In a toy's hip, a round cap and two discs, each 2.5 mm thick, lie face to face and have to stay together and in line while they turn with the motor shaft. Each has a slot of 4.8 by 2.5 mm at its centre, so the passage is 7.5 mm deep from the cap's outer face. This piece goes through all three from outside. Behind the inner disc lies the toy's fixed side, 1.4 mm away, and nothing may rub there; outside the cap there is 5 mm of free depth and the cap's own 25.5 mm diameter. The leg pushes outward on the cap only lightly, as the whole toy weighs 1.5 N. Children press it in with a thumb, without glue. Production needs 40,000 a year.

A T shape does both jobs: the stem lines the three pieces up and the head holds the cap. It comes from 2.5 mm plywood, which fills the slots' width, and is laser-cut.

The stem is 5 mm wide, 0.2 mm more than the slots, and grips in each of the three. It is 7.3 mm long, so its tip stops 0.2 mm short of the inner disc's face and cannot reach the fixed side. The tip's corners are chamfered by 0.4 mm to find the second and third slots.

The head is 10 mm wide and overlaps the cap by 2.5 mm on each side of the stem. At 2.5 mm high it gives the thumb something to push on and stays well inside the free depth. Its outer corners are rounded to 0.8 mm, because they turn in the open where fingers reach.

The model, in OpenSCAD:

```openscad
// Hip key.

$fn = 96;

T = 2.5;  // basswood plywood; the slots follow it, so it is set to each batch's measured thickness
LEAD = 0.4;  // lead-in on the corners of tabs
KEY_HEAD = [10, 2.5];
KEY_HEAD_R = 0.8;
KEY_W = 5;
KEY_L = 3 * T - 0.2;  // through the cap and both discs

// A tab that stands on the origin and points along y, with its lead-in.
module tab(width, length = T) {
    polygon([
        [-width / 2, 0],
        [width / 2, 0],
        [width / 2, length - LEAD],
        [width / 2 - LEAD, length],
        [-width / 2 + LEAD, length],
        [-width / 2, length - LEAD]
    ]);
}

// The head stands on the x axis, with its top corners rounded.
module head(size, r) {
    hull() {
        translate([-size[0] / 2, 0])
            square([size[0], size[1] - r]);
        for (side = [-1, 1])
            translate([side * (size[0] / 2 - r), size[1] - r])
                circle(r);
    }
}

module key() {
    linear_extrude(height = T, center = true)
        union() {
            head(KEY_HEAD, KEY_HEAD_R);
            rotate(180)
                tab(KEY_W, KEY_L);
        }
}

key();
```
